Design the piece that hangs one end of a driven axle under a cart's deck. All heights are from the axle's centre line.

The deck is 15 mm mild steel plate with its underside at 133 mm. The axle offers a flat pad at 37 mm, 120 mm long fore and aft and 50 mm wide, with two 11 mm holes 44 mm before and behind the axle. The pad is 9 mm thick and open from below. Its middle lies 225 mm from the cart's centre line; the motor's brake ends at 190 mm, the hand release on its end face at 196 mm, and the wheel begins at 274 mm.

Each end carries 1.6 kN of weight and, at peak drive, 90 N m of torque about the axle. The motor's brake, 10 N m through a 30:1 gear, can put 150 N m on each end. With wheels of 125 mm radius that brings 1,200 N of thrust per end, fore or aft, at the axle's height. The axle must come off from below. Two per cart, 2,000 a year.

There are 96 mm to bridge between pad and deck, with access only from below. A U of bent plate does it in one piece: its base lies on the pad, and its two legs are welded to the deck.

I make it 50 mm wide, like the pad, which keeps it 10 mm from the motor's brake and at least 4 mm from the hand release. It is 170 mm long outside. With 12 mm inside bends in 10 mm plate, 126 mm of the base stays flat, enough for the 120 mm pad. Two M10 threads in the base, 88 mm apart, take bolts from below, so no nut has to be held inside the U.

The brake loads the hanger hardest. Its 150 N m and the thrust, 1,200 N at 37 mm below the pad's face, make 194 N m. For the base I add the loads at one bolt: 800 N of weight and 194 N m / 88 mm = 2,210 N from torque and thrust. At 36 mm from the leg's middle that is 108 N m, on a section of 833 mm3, or about 130 MPa. S235 carries that with a factor of 1.8. Taken alone, the thrust bends each leg at the deck with 600 N x 96 mm = 58 N m, or about 70 MPa. Laser cutting and two bends need no special tool.

The part in build123d (millimetres):

```python
"""Axle hanger. z = 0 is the pad's face, 37 above the axle's centre line; x runs fore and aft from the axle. DECK_Z and AXLE_Z are heights from the floor."""

from build123d import *

Z = Vector(0, 0, 1)
SIDES = (1, -1)
DECK_Z = 258
FRAME_R = 12
HANGER_SPAN = 170
HANGER_W = 50
HANGER_T = 10
PAD_RISE = 37
PAD_BOLT = 44
WHEEL_D = 250
AXLE_Z = WHEEL_D / 2


def peg(d, start, end, mode=Mode.ADD):
    start, end = Vector(start), Vector(end)
    with Locations(Plane((start + end) / 2, z_dir=end - start).location):
        Cylinder(d / 2, (end - start).length, mode=mode)


def bore(d, start, end):
    peg(d, start, end, Mode.SUBTRACT)


def fold(points, t, r, length, plane=Plane.XY):
    """Sheet of thickness t along a centre line, bent with the inside radius r."""
    line = [Vector(p) for p in points]
    ways = [(b - a).normalized() for a, b in zip(line, line[1:])]
    mitres = [Z.cross(a + b) / (1 + a.dot(b)) * t / 2 for a, b in zip(ways[:1] + ways, ways + ways[-1:])]
    with BuildSketch(plane) as section:
        with BuildLine():
            Polyline(*[p + m for p, m in zip(line, mitres)], *[p - m for p, m in zip(line, mitres)][::-1], close=True)
        make_face()
        for p, m, a, b in zip(line[1:], mitres[1:], ways, ways[1:]):
            inward = m if a.cross(b).Z > 0 else -m
            for corner, radius in ((p + inward, r), (p - inward, r + t)):
                fillet(section.vertices().sort_by_distance(corner)[0], radius)
    extrude(section.sketch, amount=length, dir=plane.z_dir)


half, rise = (HANGER_SPAN - HANGER_T) / 2, DECK_Z - AXLE_Z - PAD_RISE
with BuildPart() as hanger:
    fold([(-half, rise), (-half, HANGER_T / 2), (half, HANGER_T / 2), (half, rise)], HANGER_T, FRAME_R, HANGER_W, Plane.XZ.offset(-HANGER_W / 2))
    for s in SIDES:
        bore(10, (s * PAD_BOLT, 0, 0), (s * PAD_BOLT, 0, HANGER_T))

result = hanger.part
```
